The fixed base of a welding robot joins its stand to the turning arm and takes in the cables. Heights are from the underside, other sizes from the vertical swing axis, x forward. The stand has four M16 threads at ±130 mm both ways and 12 mm dowels at (−100, −132) and (100, 132). A reducer with a 150 mm spigot stands at height 78, with nine M10 threads on a 118 mm circle in its underside. Under it sits a cable tube's flange, 80 mm across and 8 thick. The arm's skirt, 228 mm across, turns round the reducer, below a disc at height 163. A 20 mm stop pin stands at x −160. A 238 × 130 mm connector panel closes the back at x −255. Cables need room to coil under the reducer, and its grease must drain sideways. Loads reach 2.5 kN m tipping and 830 N m turning. 3,000 a year, indoors.

A drum, a cable room and a connector box in one hollow body call for a casting. I choose A356 in temper T6, sand cast foot down with two cores: one for the reducer's well, one for the cable room.

A deck 24 mm thick separates them. The reducer stands on it, and its screws come up from below. They see at most 4 × 2500 / (9 × 0.118) = 9.4 kN each from tipping. Under the deck, up to 48 mm of height is left for the coils above a recess for a floor plate.

The drum's wall is 12 mm at the top and leaves about 15 mm round the skirt. The box narrows to 196 mm where it joins the drum, so the rear foot bolts stay within reach. One dowel hole is round and the other a slot, so the pair sets place and angle without binding. The stop pin gets a socket 32 mm deep. A ring channel under the reducer gathers its grease and leads it to an M12 drain in the left side.

The model, in CadQuery:

```python
"""Base."""

import math
import cadquery as cq

STOCK = 2  # left on castings where they are machined
DRAFT = 1.5
LEAD_IN = 0.5
PIN_D = 4  # the setting pin, which passes the home holes of turning arm and base
PITCH = {2.5: 0.45, 3: 0.5, 4: 0.7, 5: 0.8, 6: 1, 8: 1.25, 10: 1.5, 12: 1.75, 16: 2, 24: 1.5}
CLEAR = {2.5: 2.9, 3: 3.4, 4: 4.5, 5: 5.5, 6: 6.6, 8: 9, 10: 11, 12: 13.5, 16: 18}


def polar(r, angle):
    return r * math.cos(math.radians(angle)), r * math.sin(math.radians(angle))


def circle_of(count, d, start=0):
    return [polar(d / 2, start + 360 * k / count) for k in range(count)]


def corners_of(w, h, u=0, v=0):
    return [(u + i * w / 2, v + j * h / 2) for i, j in ((-1, -1), (1, -1), (1, 1), (-1, 1))]


S_CARRIER_D, S_CARRIER_HOLES = 150, circle_of(9, 118)
FOOT_W, FOOT_T = 300, 18
FOOT_BOLTS = corners_of(260, 260)
FOOT_DOWELS = [(-100, -132), (100, 132)]
DOWEL_D, DOWEL_SLOT = 12, 14  # the near dowel places the foot; the far one, in a slot, sets its angle
DRUM_D, DRUM_H = 288, 160
BOX_BACK, BOX_W, BOX_H = -255, 244, 136
S_SEAT_Z = 78  # the reducer's carrier stands here
DECK_Z = 54
TUBE_FLANGE_D = 80
TUBE_FLANGE_T = 8
TUBE_SEAT_Z = S_SEAT_Z - TUBE_FLANGE_T
LINER_COLLAR_D = 67
LINER_COLLAR_T = 4
CABLE_WAY_D = 62
GREASE_WAY_D = 8
GREASE_CHANNEL = (100, 4)
DRAIN_AT, DRAIN_M, DRAIN_MOUTH_Y = (-10, 44.5, 63), 12, DRUM_D / 2 - 2
STRAP_X, STRAP_Z, STRAP_SCREWS = -88, 12, [(0, -90), (0, 90)]  # the harness is tied to it
GLIDE_D, GLIDE_Z, GLIDE_SCREWS = 258, 6, [polar(123, a) for a in (-115, -40, 40, 115)]  # the floor that the S axis's cable loops slide on
STOP_R, STOP_PIN_D, STOP_SEAT_Z, STOP_SOCKET = 160, 20, 126, 32  # S axis's stop
S_HOME = polar(135, 50)  # the setting pin goes in from above, through the turning arm's disc, at the front left
EARTH_STUD_AT, EARTH_BOLT_AT = (-40, -80), (-100, 132)  # protective earth inside, site earth outside
PANEL_Z = 68
PANEL_SCREWS = corners_of(224, 116, 0, PANEL_Z) + [(0, PANEL_Z - 58), (0, PANEL_Z + 58)]
PAD_D = 30


def outline(corners):
    """A sketch through corners (u, v, radius), counter-clockwise."""
    points = [c[:2] for c in corners]
    sketch = cq.Sketch().polygon([*points, points[0]])
    for u, v, radius in corners:
        if radius:
            sketch = sketch.vertices(cq.selectors.NearestToPointSelector((u, v, 0))).fillet(radius).reset()
    return sketch


def oblong(u0, u1, v0, v1, radius):
    return [(u0, v0, radius), (u1, v0, radius), (u1, v1, radius), (u0, v1, radius)]


def turned(profile):
    """A profile of (radius, height) or (radius, height, corner radius), revolved about z."""
    section = outline([(*p, 0)[:3] for p in profile])
    return cq.Workplane("XZ").placeSketch(section).revolve(360, (0, 0, 0), (0, 1, 0))


def blended(part, feature, radius):
    """Joins a feature to the casting and fillets the corner where they meet."""
    known = cq.Compound.makeCompound(part.edges().vals() + feature.edges().vals())

    def is_new(edge):
        middle = cq.Vertex.makeVertex(*edge.positionAt(0.5).toTuple())
        return middle.distance(known) > 0.005

    return part.union(feature).edges().filter(is_new).fillet(radius)


def level(z, points=((0, 0),)):
    """Points at a height; holes go up from them with a positive depth, down with a negative one."""
    return cq.Workplane("XY", origin=(0, 0, z)).pushPoints(list(points))


def drill(at, d, depth):
    """A round, flat-bottomed hole or seat."""
    return at.circle(d / 2).extrude(depth)


def fitted(at, d, depth):
    """A seat that fits is H7 and has a lead-in."""
    way = cq.Vector(0, 0, math.copysign(1, depth))
    lead_in = cq.Solid.makeCone(d / 2 + LEAD_IN, d / 2, LEAD_IN, cq.Vector(0, 0, 0), way)
    return drill(at, d, depth).union(at.eachpoint(lambda loc: lead_in.moved(loc), True))


def ream(at, d, depth):
    """A drilled hole that is reamed to fit."""
    return fitted(at, d, depth).union(drill(at, d - 0.3, depth + math.copysign(1.5, depth)))


def tap(at, m, depth, drilled=0):
    """A tapped hole; drilled is how deep it goes where it runs on as a passage."""
    core_depth = drilled or depth + math.copysign(3 * PITCH[m], depth)
    return drill(at, m, depth).union(drill(at, m - PITCH[m], core_depth))


def base_skin():
    foot = (
        cq.Workplane("XY", origin=(0, 0, -STOCK))
        .placeSketch(outline(oblong(-FOOT_W / 2, FOOT_W / 2, -FOOT_W / 2, FOOT_W / 2, 20)))
        .extrude(FOOT_T + 2 * STOCK, taper=DRAFT)
        .faces(">Z").edges().fillet(3)
    )
    drum = turned([(0, 10), (DRUM_D / 2, 10), (DRUM_D / 2 - 3, DRUM_H, 2), (0, DRUM_H)])
    part = blended(foot, drum, 8)
    # connector box, on a neck that leaves room for the rear bolts
    half = [(BOX_BACK - STOCK - 3, -BOX_W / 2 - 2, 9), (-195, -BOX_W / 2 - 2, 14), (-180, -98, 20), (-80, -98, 10)]
    box = (
        cq.Workplane("XY", origin=(0, 0, -STOCK))
        .placeSketch(outline(half + [(x, -y, r) for x, y, r in half[::-1]]))
        .extrude(BOX_H + STOCK, taper=1.2)
        .faces(">Z").edges().fillet(4)
    )
    return blended(part, box, 8)


def box_room(x, w, z0, z1, length, radius, edge):
    """A room that runs forward from x, with radii along it and on its far edge."""
    return (
        cq.Workplane("YZ", origin=(x, 0, (z0 + z1) / 2))
        .rect(w, z1 - z0)
        .extrude(length)
        .edges("|X").fillet(radius)
        .faces(">X").edges().fillet(edge)
    )


def base_rooms():
    """The reducer's well, and the cable room under the deck that runs back into the box"""
    well = turned([(0, S_SEAT_Z + 4 + STOCK), (86, S_SEAT_Z + 4 + STOCK), (90, 72, 5), (126, 72, 8), (129, DRUM_H + 1), (0, DRUM_H + 1)])
    stop_boss = (
        cq.Workplane("XY", origin=(-STOP_R + 6, 0, STOP_SEAT_Z))
        .rect(56, 44)
        .extrude(-(STOP_SOCKET + 6))
        .edges("|Z").fillet(18)
        .faces("<Z").edges().fillet(5)
    )
    cellar = (
        turned([(0, -STOCK - 1), (116, -STOCK - 1), (114, DECK_Z - STOCK, 10), (0, DECK_Z - STOCK)])
        .union(box_room(BOX_BACK - 8, 204, 20, 116, 56, 12, 8))
        .union(box_room(BOX_BACK, 168, 22, 114, 106, 10, 8))
        .union(box_room(-235, 120, 12, 61, 157, 10, 6))
        .cut(stop_boss)
    )
    return well, cellar


def dowel_slot(x, y, depth):
    """A slot for a dowel, H7 across and with a lead-in, which points at the origin."""
    section = cq.Workplane(cq.Plane((x, y, LEAD_IN), (x, y, 0), (0, 0, -1)))
    room = section.slot2D(DOWEL_SLOT, DOWEL_D).extrude(LEAD_IN - depth)
    return room.union(section.slot2D(DOWEL_SLOT, DOWEL_D).extrude(LEAD_IN, taper=-45))


STRAP_POINTS = [(STRAP_X + x, y) for x, y in STRAP_SCREWS]
EARTH_SEAT = level(DECK_Z - 1, [EARTH_STUD_AT])
STOP_SEAT = level(STOP_SEAT_Z, [(-STOP_R, 0)])
CHANNEL_FLOOR_Z = S_SEAT_Z - GREASE_CHANNEL[1]
DRAIN_MOUTH = cq.Workplane("XZ", origin=(DRAIN_AT[0], DRAIN_MOUTH_Y, DRAIN_AT[2]))

BASE_CUTS = [
    # mounting face
    cq.Workplane("XY", origin=(-55, 0, 0)).rect(490, 390).extrude(-6),
    # deck
    drill(level(DECK_Z), 140, -STOCK - 1),
    # carrier screw holes
    drill(level(DECK_Z, S_CARRIER_HOLES), CLEAR[10], 32),
    # bolt holes
    drill(level(0, FOOT_BOLTS), CLEAR[16], FOOT_T + 3),
    # dowel hole and dowel slot
    ream(level(0, FOOT_DOWELS[:1]), DOWEL_D, FOOT_T + 3),
    dowel_slot(*FOOT_DOWELS[1], FOOT_T + 3),
    # glide seat and threads
    drill(level(0), GLIDE_D + 2, GLIDE_Z),
    tap(level(GLIDE_Z, GLIDE_SCREWS), 4, 9),
    # strap seat and threads
    cq.Workplane("XY", origin=(STRAP_X, 0, STRAP_Z)).rect(28, 204).extrude(-STRAP_Z - 1).edges("|Z").fillet(10),
    tap(level(STRAP_Z, STRAP_POINTS), 5, 11),
    # earth stud seat and thread
    drill(EARTH_SEAT, 30, -STOCK - 1),
    tap(EARTH_SEAT, 6, 11),
    # boss
    drill(level(S_SEAT_Z + 4), 180, STOCK + 1),
    # carrier seat
    fitted(level(S_SEAT_Z + 4), S_CARRIER_D, -4),
    # grease channel
    drill(level(S_SEAT_Z), GREASE_CHANNEL[0], -GREASE_CHANNEL[1]),
    # tube seat
    fitted(level(CHANNEL_FLOOR_Z), TUBE_FLANGE_D, TUBE_SEAT_Z - CHANNEL_FLOOR_Z),
    # collar seat
    drill(level(TUBE_SEAT_Z), LINER_COLLAR_D + 1, -LINER_COLLAR_T - 0.1),
    # cable way
    drill(level(TUBE_SEAT_Z - LINER_COLLAR_T), CABLE_WAY_D, -15),
    # drain well
    drill(level(CHANNEL_FLOOR_Z, [DRAIN_AT[:2]]), GREASE_WAY_D, DRAIN_AT[2] - CHANNEL_FLOOR_Z),
    # bolt seats
    drill(level(FOOT_T, FOOT_BOLTS), 32, STOCK + 1),
    # earth bolt seat and thread
    drill(level(FOOT_T, [EARTH_BOLT_AT]), 18, STOCK + 1),
    tap(level(FOOT_T, [EARTH_BOLT_AT]), 8, -12),
    # stop seat and socket
    drill(STOP_SEAT, PAD_D + 4, BOX_H + 6 - STOP_SEAT_Z),
    ream(STOP_SEAT, STOP_PIN_D, -STOP_SOCKET),
    # S home hole
    ream(level(DRUM_H, [S_HOME]), PIN_D, -10),
    # panel face
    cq.Workplane("YZ", origin=(BOX_BACK, 0, PANEL_Z)).rect(280, 2 * PANEL_Z + 6).extrude(-22),
    # panel threads
    tap(cq.Workplane("YZ", origin=(BOX_BACK, 0, 0)).pushPoints(PANEL_SCREWS), 5, 11),
    # S grease drain
    drill(DRAIN_MOUTH, DRAIN_M, -2),
    tap(DRAIN_MOUTH, DRAIN_M, 16, drilled=DRAIN_MOUTH_Y - DRAIN_AT[1] + GREASE_WAY_D / 2),
]

# A blank less its cored rooms and its machined features
result = base_skin()
for room in base_rooms():
    result = result.cut(room)
for tool in BASE_CUTS:
    result = result.cut(tool)
```
